Design the link between a fuse's wire and its end cap. It also centres the ceramic core that carries the wire. The datum is the core's end face.

- Core: a star of six ribs, 8 mm across, ribs 1.2 mm thick, hub 3.5 mm. The link is cemented to it and must not turn.
- Wire: 0.1 mm silver, welded at two places 2.3 and 4.9 mm along the core, in flutes 120° apart. Its inner side lies 3.4 mm from the axis.
- Cap: a floor with a 6.5 mm hole, 3.6 to 4.1 mm beyond the datum. It is put on over the link, which is then joined to the floor's outer face, flat out to 9.5 mm across. Nothing may stand more than 0.4 mm above that face.
- The core may sit at most 0.5 mm off centre.
- Sand must flow past. The current is 1 A, and no joint may melt at 232 °C.
- 60,000 a year.

One piece of 0.3 mm copper strip does it, with six arms 1.8 mm wide that bend alternately each way.

Three prongs lie in alternate flutes and stop the fitting turning. Their outer faces are 3.4 mm from the axis, where the wire already runs, so it lies flat for welding. They reach 6.2 mm along the core and so pass both weld places.

Three tabs go the other way. Straight, their corners lie 2.96 mm from the axis and pass the 3.25 mm radius of the hole, which lets the core stray by 0.4 mm at most. They are then folded out at the hole's edge to a reach of 4.6 mm and laser welded. They stand 0.3 mm above the floor, and sand runs between them.

Copper blanks and bends well at a radius of one thickness. The notches between the arms are rounded, and a 1.5 mm pilot hole takes a pin that guides the tabs through the cap. The surface stays bare for welding.

The model, in OpenSCAD:

```openscad
/*
Core fitting. Cemented on the core's end; three prongs lie in the flutes and key it there, and the wire is welded on two of them.

Three tabs centre the core in the inner cap's hole; they go in straight and are then folded out on the floor of the recess in the cap's outside.

Z = 0 is the strip's face towards the cap. The core's end face, the datum, is at Z = 0.3, and the core lies above it.
*/

$fn = 96;
eps = 0.01;

LENGTH = 142.2;
FERRULE_T = 0.8;
CAP_HOLE = 6.5;
RECESS_H = 1.2;
CORE_L = 130;
RIBS = 6;
// core fitting
STRIP_T = 0.3;
BEND_R = 0.3;
PILOT_D = 1.5;
// its six arms
ARM_W = 1.8;
TIP_R = 0.5;
NOTCH_R = 0.3;
PRONG_H = 6.5;  // height of a prong
FOOT_X = 4.6;  // reach of a tab
WIRE_X = 3.4;
CORE_Z = (LENGTH - CORE_L) / 2;
FITTING_Z = CORE_Z - STRIP_T;
RIB_ANGLE = 360 / RIBS;
PRONG_ANGLES = [for (flute = [1:2:RIBS - 1]) flute * RIB_ANGLE];
TAB_ANGLES = [for (flute = [0:2:RIBS - 1]) flute * RIB_ANGLE];
PRONG_X = WIRE_X - STRIP_T;  // inner face of a prong; the wire lies flat on the outer one
TAB_X = sqrt(pow(CAP_HOLE, 2) - pow(ARM_W, 2)) / 2 - BEND_R - STRIP_T;  // inner face of a tab, which folds on the hole's edge

foot_top = FERRULE_T + RECESS_H - FITTING_Z;
outer_r = BEND_R + STRIP_T;

function arc(c, r, from, to, steps = 24) =
    [for (i = [0:steps]) let (a = from + (to - from) * i / steps) c + r * [cos(a), sin(a)]];

// Flat outline of an arm, with its tip's corners rounded.
module outline(length) {
    hull() {
        translate([-eps, -ARM_W / 2]) square([eps, ARM_W]);
        for (side = [-1, 1])
            translate([length - TIP_R, side * (ARM_W / 2 - TIP_R)]) circle(TIP_R);
    }
}

// Side view of a bent strip, extruded a little wider than the arm.
module strip(points) {
    rotate([90, 0, 0])
        linear_extrude(ARM_W + 2 * eps, center = true)
            polygon(points);
}

module prong() {
    bend = [PRONG_X - BEND_R, STRIP_T + BEND_R];
    intersection() {
        strip(concat(
            [[0, 0]],
            arc(bend, outer_r, -90, 0),
            [[PRONG_X + STRIP_T, PRONG_H + eps], [PRONG_X, PRONG_H + eps]],
            arc(bend, BEND_R, 0, -90),
            [[0, STRIP_T]]
        ));
        rotate([0, -90, 0])
            linear_extrude(2 * FOOT_X, center = true)
                outline(PRONG_H);
    }
}

module tab() {
    bend = [TAB_X - BEND_R, -BEND_R];
    fold = [TAB_X + STRIP_T + BEND_R, foot_top + BEND_R];
    intersection() {
        strip(concat(
            [[0, STRIP_T]],
            arc(bend, outer_r, 90, 0),
            arc(fold, BEND_R, 180, 270),
            [[FOOT_X + eps, foot_top], [FOOT_X + eps, foot_top - STRIP_T]],
            arc(fold, outer_r, 270, 180),
            arc(bend, BEND_R, 0, 90),
            [[0, 0]]
        ));
        linear_extrude(2 * PRONG_H, center = true)
            outline(FOOT_X);
    }
}

// Rounds the notch between two neighbouring arms.
module notch() {
    notch_x = (ARM_W / 2 + NOTCH_R) / sin(RIB_ANGLE / 2);
    linear_extrude(STRIP_T)
        polygon(concat(
            [[0, 0]],
            arc([notch_x, 0], NOTCH_R, 270 - RIB_ANGLE / 2, 90 + RIB_ANGLE / 2)
        ));
}

difference() {
    union() {
        for (angle = PRONG_ANGLES) rotate(angle) prong();
        for (angle = TAB_ANGLES) rotate(angle) tab();
        for (i = [0:RIBS - 1]) rotate((i + 0.5) * RIB_ANGLE) notch();
    }
    translate([0, 0, -eps]) cylinder(d = PILOT_D, h = STRIP_T + 2 * eps);
}
```
